Design the first reduction gear behind a toy's small motor. It runs loose on a fixed, upright 2 mm steel pin, between two plastic bearing faces 8.1 mm apart; heights are from the lower one.

The motor's pinion has 8 teeth of module 0.5, profile shift +0.3 and 20 degrees of pressure angle. Its axis is 10 mm away and its teeth start at height 5.7 and run past the upper face. The next gear has 30 teeth of the same module, shift −0.3, also 10 mm away on the same side, between heights 0.7 and 2.7. A rib over that gear reaches height 5.3, and anything large must pass above it.

The motor turns at about 6,450 rpm, both ways. A clutch further on limits this gear's torque to 3.1 N mm. The case is greased once and not opened again. 100,000 are needed a year.

Both centre distances are 10 mm, so the motor's 8 teeth call for 32 here, and the next wheel's 30 call for 10. That gives 4 to 1 and then 3 to 1 in one piece.

Acetal slides well on steel with little grease, and one moulding keeps wheel and pinion in line. The wheel takes a shift of −0.3 and the small pinion +0.3. This thickens the ten teeth at their roots and leaves the centre distances standard.

The wheel is 2 mm thick and the whole gear 7.5 mm long, which leaves 0.6 mm of end play and keeps the wheel above the rib. At 3.1 N mm the pinion's teeth push with 3.1/2.5 = 1.2 N, about 5 MPa at the root over 2 mm of face, so strength is no concern. The bore is 2.12 mm for free running.

The gate sits in a dimple 0.6 mm deep, so that its stub cannot rub on the bearing face.

The part in build123d (millimetres):

```python
"""First gear, built upside down: z = 0 is the wheel's outer face, which lies under the upper bearing face in the case, and +z points down to the lower one."""

import math
from functools import cache
from build123d import *

DRAFT = 1.0
REACH = 60  # where a post or hole ends if no other height is given
MODULE, SHIFT, BACKLASH, PRESSURE = 0.5, 0.3, 0.12, 20
FIRST_TEETH = 32
PINION_TEETH = 10
RUNNING_D = 2.12
FACE_W = 2
GEAR_GATE = ((4.5, 0), 2.2)
GATE_SINK = 0.6
FIRST_L = 7.5
CUT = Mode.SUBTRACT
ON = (Align.CENTER, Align.CENTER, Align.MIN)


def tan(degrees):
    return math.tan(math.radians(degrees))


def polar(r, degrees, about=(0, 0)):
    return about[0] + r * math.cos(math.radians(degrees)), about[1] + r * math.sin(math.radians(degrees))


def post(at, d, z0=0.0, z1=REACH, draft=-DRAFT):
    """A round post or hole, d across on z0; it narrows by the draft on the way to z1."""
    base = Plane((*at[:2], z0), x_dir=(0.8, 0.6, 0), z_dir=(0, 0, math.copysign(1, z1 - z0)))
    if not draft:
        return Solid.make_cylinder(d / 2, abs(z1 - z0), base)
    return Solid.make_cone(d / 2, d / 2 - abs(z1 - z0) * tan(draft), abs(z1 - z0), base)


def teeth(count, shift):
    """An involute gear's outline, with a tooth on +x."""
    pitch = MODULE * count / 2
    base, root, tip = pitch * math.cos(math.radians(PRESSURE)), pitch + MODULE * (shift - 1.25), pitch + MODULE * (shift + (0.85 if count < 17 else 1))
    involute = lambda r: math.tan(a := math.acos(min(base / r, 1))) - a
    half = lambda r: math.degrees((MODULE * (math.pi / 2 + 2 * shift * tan(PRESSURE)) - BACKLASH / 2) / (2 * pitch) + involute(pitch) - involute(r))
    low, edges = max(base, root), []
    for k in range(count):
        flanks = [[polar(r, 360 * k / count + way * half(r)) for r in (root, low, (low + tip) / 2, tip)] for way in (-1, 1)]
        for flank in flanks:
            edges += [Edge.make_three_point_arc(*flank[1:]), *([Edge.make_line(*flank[:2])] if low > root else [])]
        edges += [Edge.make_line(flanks[0][3], flanks[1][3]), Edge.make_line(flanks[1][0], polar(root, 360 * (k + 1) / count - half(root)))]
    return Face(Wire(edges))


def gate_dimple(at, d):
    return post(at, d, 0, GATE_SINK, 10)


def compound_gear(count, length):
    with BuildPart() as gear:
        extrude(teeth(count, -SHIFT), FACE_W, dir=(0, 0, 1))
        extrude(teeth(PINION_TEETH, SHIFT), length, dir=(0, 0, 1))
        Cylinder(RUNNING_D / 2, length, align=ON, mode=CUT)
        add(gate_dimple(*GEAR_GATE), mode=CUT)
    return gear.part


@cache
def make_first_gear():
    return compound_gear(FIRST_TEETH, FIRST_L)


result = make_first_gear()
```
